A child opens and shuts this thumb on a toy robot's left hand, and it must stay where it is put while the hand holds a 10 g prop.

Take the thumb's pin as datum: x toward the back of the hand, z toward the wrist, y along the pin. The pin is 2 mm thick and crosses a slot in the palm, 6.6 mm wide. A rubber ring of 2 mm bore and 1 mm cord sits on the pin at the +y side. It lies in a recess whose floor is 7.2 mm from the far cheek. Squeezed by a fifth, it should press the thumb against that cheek.

Behind, the slot opens into the hollow hand. Its lower end slopes from (0.8, -4.4) to (1.7, -3.65); the edge of its upper end is at (-3.3, 6.05). These ends should stop the thumb when shut and after 75 degrees of opening. The curled fingertips begin about 22 mm below the pin. We make 200,000 left hands a year.

The prop asks almost nothing: 0.1 N at 17 mm is 1.7 mN m. What matters is a flat face for the ring and two good stops. I injection mould the thumb in ABS.

It is 6.4 mm wide, which leaves the ring 0.8 mm, and has a hole of 2.12 mm for the pin. The butt reaches about 3 mm behind the pin as it turns, and moves freely in the hollow there. The underside runs in a straight line that lies on the slot's lower slope when the thumb is shut. The straight upper part of the front meets the slot's upper edge at 75 degrees. The tip is 17 mm from the pin and ends some 6 mm above the fingertips.

A solid thumb would sink as it cools, so I core it from the ring's side and leave a floor of 1.6 mm. The pocket stays 3.3 mm from the pin's axis, and the ring, 2 mm in radius, lies on solid plastic. A pocket that ended 5.4 mm short of the tip would leave a lump there nearly 5 mm thick, which would still sink. So this one runs on to 2 mm from the tip, between side walls of about 1.5 mm. Two round creases across the front mark the joints; under the lower one the wall is still 1.1 mm thick.

CAD program (CadQuery, mm):

```python
"""Left thumb."""

import math
import cadquery as cq

DRAFT = 1
SLIP = 0.12
SHAFT_D = 2
THUMB_HALF = 3.2
THUMB = [(2, 3, 2.8), (-3.3, 3.2, 2.8), (-9.3, -5.5, 2), (-9, -10.5, 2), (-5.5, -17, 2), (-1.8, -15, 2), (-3.6, -8, 2), (3.4, -2.2, 2.8)]
THUMB_CREASES = [(-9.4, -8.3), (-8.1, -12.7)]


def inset(points, by):
    """The counterclockwise outline drawn in by so much; a third number is a corner's radius."""
    corners = [cq.Vector(x, z) for x, z, _ in points]
    out = []
    for k, here in enumerate(corners):
        a = (here - corners[k - 1]).normalized()
        b = (corners[(k + 1) % len(corners)] - here).normalized()
        moved = here + cq.Vector(-a.y - b.y, a.x + b.x) * (by / (1 + a.dot(b)))
        r = points[k][2] - by * math.copysign(1, a.cross(b).z)
        out.append((moved.x, moved.y, max(r, 0.3)))
    return out


def outline(points, y):
    """A closed wire through corners (x, z, radius) at height y."""
    corners = [cq.Vector(x, z) for x, z, _ in points]
    wire = cq.Workplane("XZ", origin=(0, y, 0))
    for k, c in enumerate(corners):
        r = points[k][2]
        a = (corners[k - 1] - c).normalized()
        b = (corners[(k + 1) % len(corners)] - c).normalized()
        h = math.acos(a.dot(b)) / 2
        start, end = c + a * (r / math.tan(h)), c + b * (r / math.tan(h))
        middle = c + (a + b).normalized() * (r / math.sin(h) - r)
        wire = wire.lineTo(start.x, start.y) if k else wire.moveTo(start.x, start.y)
        wire = wire.threePointArc((middle.x, middle.y), (end.x, end.y))
    return wire.close().val()


def stack(points, levels):
    """A ruled loft through an outline at levels (y, inset)."""
    return cq.Solid.makeLoft([outline(inset(points, by), y) for y, by in levels], True)


def slab(points, y0, y1, draft=DRAFT, by=0):
    """An outline extruded from y0 to y1, narrowing by its draft."""
    return stack(points, [(y0, by), (y1, by + abs(y1 - y0) * math.tan(math.radians(draft)))])


def post(at, y0, y1, d, draft=DRAFT):
    """A round post, d across at y0 and narrowing to y1."""
    r = d / 2 - (y1 - y0) * math.tan(math.radians(draft))
    return cq.Solid.makeCone(d / 2, r, y1 - y0, cq.Vector(at[0], y0, at[1]), cq.Vector(0, 1, 0))


def make_left_thumb():
    part = cq.Workplane(obj=stack(THUMB, [(THUMB_HALF, 0), (0.7 - THUMB_HALF, 0.1), (-THUMB_HALF, 0.6)]))
    part = part.cut(
        slab([(-3.6, -1.5, 0.5), (-7, -6, 0.5), (-6.8, -10.5, 0.4), (-4.9, -13.9, 0.3), (-4.1, -13.9, 0.3), (-5.5, -7.3, 0.5), (-1.8, -3.5, 0.5)],
             THUMB_HALF + 1, 1.6 - THUMB_HALF, DRAFT, -0.4)
    )
    for at in THUMB_CREASES:
        part = part.cut(post(at, -4, 4, 1.7))
    return (
        part.copyWorkplane(cq.Workplane("ZX", origin=(0, THUMB_HALF, 0)))
        .pushPoints([(0, 0)])
        .cskHole(SHAFT_D + SLIP, SHAFT_D + SLIP + 2 * 0.1, 90)
    )


result = make_left_thumb()
```
